Please design the pin on which a toy crane's boom tilts. It also holds a small spring stack together, and a child fits it without tools.

Start from the outer face of the first plate.
- The stack is plate, boom, spring washer, plate. It must end up 8.0 mm thick from outer face to outer face.
- The holes through the wood are 2.4 mm, and the washer's is 2.2 mm.
- A plastic sleeve, 1.9 mm bore and 4.5 mm long, pushes onto the far end. It should be in the right place when it is flush with the pin's end.

The washer pushes the stack apart with 7.8 N, and the sleeve mustn't creep off. Wires hang close to the near side, so nothing there may snag them. The boom turns slowly by hand, indoors. We use 20,000 a year.

Length does the adjusting here. 8.0 mm of stack plus 4.5 mm of sleeve makes a 12.5 mm shank, so a sleeve pressed flush leaves the spring at its proper height.

The shank is 2 mm: free in the 2.4 mm holes and the washer, and tight in the 1.9 mm sleeve. A cross knurl rolled on the last 4 mm raises crests to 2.15 mm, which bite into the plastic against the 7.8 N. A 0.3 mm chamfer leads the pin into the sleeve.

The head is 4 mm across and 1.2 mm high. Round a 2.4 mm hole it bears on 8 mm² of wood, so the spring presses with only about 1 MPa. Its top is bevelled and rounded, with no slot, so wires slide over it.

Cold heading from C10C wire forms the head without cutting waste, and suits a plain pin at this number. Nickel plating keeps it bright.

The model, in CadQuery:

```python
"""Pivot pin."""

import cadquery as cq

PLY = 2.5  # thickness of each plate and of the boom, set to what each batch measures; the pin's length follows it
ROD_CHAMFER = 0.3
WASHER_H = 0.5
MAST_Y = PLY + WASHER_H / 2  # the middle of each plate
MAST_FACE = MAST_Y + PLY / 2
SLEEVE_L = 4.5
PIN_D, PIN_HEAD_D, PIN_HEAD_H = 2, 4, 1.2
PIN_L = 2 * MAST_FACE + SLEEVE_L  # the sleeve, pressed on flush with the pin's end, brings the washer to its height


def pin_head():
    """Radius and height round the pivot pin's plain head; z = 0 bears on the mast."""
    r = PIN_HEAD_D / 2
    return [(r, 0), (r, PIN_HEAD_H / 2), (r - PIN_HEAD_H / 2, PIN_HEAD_H), (0, PIN_HEAD_H)]


r = PIN_D / 2
pin = (
    cq.Workplane("XZ")
    .polyline([(0, -PIN_L), (r - ROD_CHAMFER, -PIN_L), (r, ROD_CHAMFER - PIN_L), (r, 0), *pin_head()])
    .close()
    .revolve(360, (0, 0, 0), (0, 1, 0))
    .faces("%CONE")
    .faces(">Z")
    .edges("%CIRCLE")
    .fillet(ROD_CHAMFER)
)

result = pin
```
